- Holds a floor robot's half-round bumper to the chassis from below and guides it when it is knocked.
- Datum: robot's centre on the floor; y rearward, z up; angles from +x, with the front at 270°.
- Bumper: inner wall radius 174.5, foot at z 19. Seven bosses for ST2.2 screws end at z 23 on radius 171.3, at 183, 212, 238, 270, 302, 328 and 357°. Nothing may hang below z 19.
- Chassis: a fork 13.4 wide at x 0, y -166 to -160.5; two 4.1 mm posts at x ±92, y -127; side walls at x ±149.5. At the posts, and at x ±156, y -4, guide ribs on the chassis above and on the bottom cover below leave z 18.9 to 21.1 free; the cover goes on after the strip.
- Motion: 4 mm back and, from 2 mm back on, 1° each way about x 0, y -165. Springs push the bumper forward with about 3 N; the posts must hold it. Knocks end on the chassis's edge, which the bumper's ribs at 238, 270 and 302° meet after 4 mm, never on the posts.
- Dusty floor. 200,000 a year.

Seven screws, two posts, a fork and two side stops all have to agree, so one moulding carries every guide. It is ABS, in a two-plate mould parted at its upper face.

The body is a half ring 3 mm wide and 2.9 mm high. At each screw a land rises to z 23 to meet the bumper's boss, with a pocket below that sinks the head above the foot line.

A 13 mm tongue runs in the fork with 0.2 mm each side. The other tongues are 2 mm thick and slide between the ribs with about 0.1 mm above and below.

The slots round the posts are 6 x 8.9 mm. At rest their rear ends lie on the posts and hold the 3 N. After 4 mm of travel 0.8 mm is still free in front. A turn of 1° moves a slot by 92 x sin 1° = 1.6 mm, but the bumper's ribs at 238 and 302°, at x ±91, stop that side after 4 mm in all, so the posts take no knock.

The flank tabs start at x ±152.3, which is 2.8 mm from the walls: 1° over the 163 mm from the turning point.

The part in build123d (millimetres):

```python
"""Bumper strip."""

import math
from build123d import *

WALL = 2.0
DRAFT = 0.6
SIDES = (1, -1)  # left, right
SMALL_CLEAR = 2.5
LIP_FOOT = 19
BUMPER_END = -1
BUMP = 4
STRIP_R, STRIP_SCREW_R, STRIP_SEAT = (171.3, 174.3), 171.3, 23
STRIP_SCREWS = (183, 212, 238, 270, 302, 328, 357)
CATCH_CLEAR = 0.8
NOSE_Y, NOSE_W, YAW = -165, 13, 1  # the bumper slides back and swings about a tongue in its middle, by so many degrees
CATCHES, FLANK_TABS = [[(s * x, y) for s in SIDES] for x, y in ((92, -127), (156, -4))]
WELL_X = (102, 147.5)


def polar(radius, angle, origin=(0, 0)):
    return origin[0] + radius * math.cos(math.radians(angle)), origin[1] + radius * math.sin(math.radians(angle))


def closed(arcs):
    """A face from points and three-point arcs, joined by straight lines."""
    edges = []
    for this, following in zip(arcs, arcs[1:] + arcs[:1]):
        if len(this) == 3:
            edges.append(Edge.make_three_point_arc(*this))
        if (Vector(this[-1]) - Vector(following[0])).length > 1e-6:
            edges.append(Edge.make_line(this[-1], following[0]))
    return Face(Wire(edges))


def poly(*corners):
    """A polygon; a third number rounds that corner."""
    arcs = []
    for k, corner in enumerate(corners):
        before, here, after = (Vector(*c[:2]) for c in (corners[k - 1], corner, corners[(k + 1) % len(corners)]))
        radius = corner[2] if len(corner) > 2 else 0
        a, b = (before - here).normalized(), (after - here).normalized()
        half = math.radians(a.get_angle(b)) / 2
        run, bulge = radius / math.tan(half), radius / math.sin(half) - radius
        arcs.append((here + a * run, here + (a + b).normalized() * bulge, here + b * run) if radius else (here,))
    return closed(arcs)


def rect(x0, x1, y0, y1, radius=0):
    (x0, x1), (y0, y1) = sorted((x0, x1)), sorted((y0, y1))
    return poly((x0, y0, radius), (x1, y0, radius), (x1, y1, radius), (x0, y1, radius))


def disc(diameter, at=(0, 0)):
    return Face(Wire.make_circle(diameter / 2, Plane(origin=at)))


def discs(diameter, places):
    return [disc(diameter, at) for at in places]


def at_rim(face, radius, angle):
    """An outline moved out to the radius, with its x along the rim and its y outward."""
    return Rot(0, 0, angle - 90) * Pos(0, radius) * face


def prisms(outlines, start, end, draft=DRAFT, on=Plane.XY):
    """Extrusions that have the outline's size at start and narrow toward end."""
    solids, way = [], Vector(0, 0, end - start)
    for outline in outlines if isinstance(outlines, list) else [outlines]:
        for face in outline.faces():
            solid = Solid.extrude(Pos(0, 0, start) * face, way)
            if draft:
                walls = [f for f in solid.faces() if abs(f.normal_at().Z) < 0.5]
                solid = solid.draft(walls, Plane((0, 0, start), z_dir=way), draft)
            solids.append(on.location * solid)
    return solids


def pad(outlines, start, end, draft=DRAFT, on=Plane.XY):
    add(prisms(outlines, start, end, draft, on))


def pocket(outlines, start, end, draft=DRAFT, on=Plane.XY):
    add(prisms(outlines, start, end, draft, on), mode=Mode.SUBTRACT)


def plate(outlines, start, end, on=Plane.XY):
    pad(outlines, start, end, 0, on)


def holes(diameter, places, start, end, on=Plane.XY):
    pocket(discs(diameter, places), start, end, 0, on)


inner, outer = STRIP_R
top, places = LIP_FOOT + WALL, [polar(STRIP_SCREW_R, a) for a in STRIP_SCREWS]
bound = (disc(2 * outer).rotate(Axis.Z, 90) & rect(-200, 200, -200, BUMPER_END - 0.3)).face()
with BuildPart() as part:
    plate(bound - disc(2 * inner), LIP_FOOT, top + 0.9)
    # The nose runs in the chassis's fork; the catches hold the bumper against its springs
    plate(rect(-NOSE_W / 2, NOSE_W / 2, -STRIP_SCREW_R, NOSE_Y + 1.4, 0.5), LIP_FOOT, top)
    plate([rect(x - 5.7, x + 5.7, y - 25, y + 5, 2) & bound for x, y in CATCHES], LIP_FOOT, top)
    pocket([rect(x - 3, x + 3, y - BUMP - 2.05 - CATCH_CLEAR, y + 2.05, 0.9) for x, y in CATCHES], LIP_FOOT, top, 0)
    tab = lambda y: WELL_X[1] + WALL + (y + 2 - NOSE_Y) * math.sin(math.radians(YAW))
    plate([rect(math.copysign(tab(y), x), 1.2 * x, y - BUMP - 3, y + 2) & bound for x, y in FLANK_TABS], LIP_FOOT, top)
    lands = [at_rim(rect(-NOSE_W / 2, NOSE_W / 2, -3.9, 2.8, 1.5), STRIP_SCREW_R, a) for a in STRIP_SCREWS]
    plate(lands, LIP_FOOT, top)
    pad(lands, top, STRIP_SEAT)
    pocket([at_rim(rect(-2.4, 2.4, -2.4, 6, 2.2), STRIP_SCREW_R, a) for a in STRIP_SCREWS], LIP_FOOT, top, 0)
    holes(SMALL_CLEAR, places, top, STRIP_SEAT)

result = part.part
```
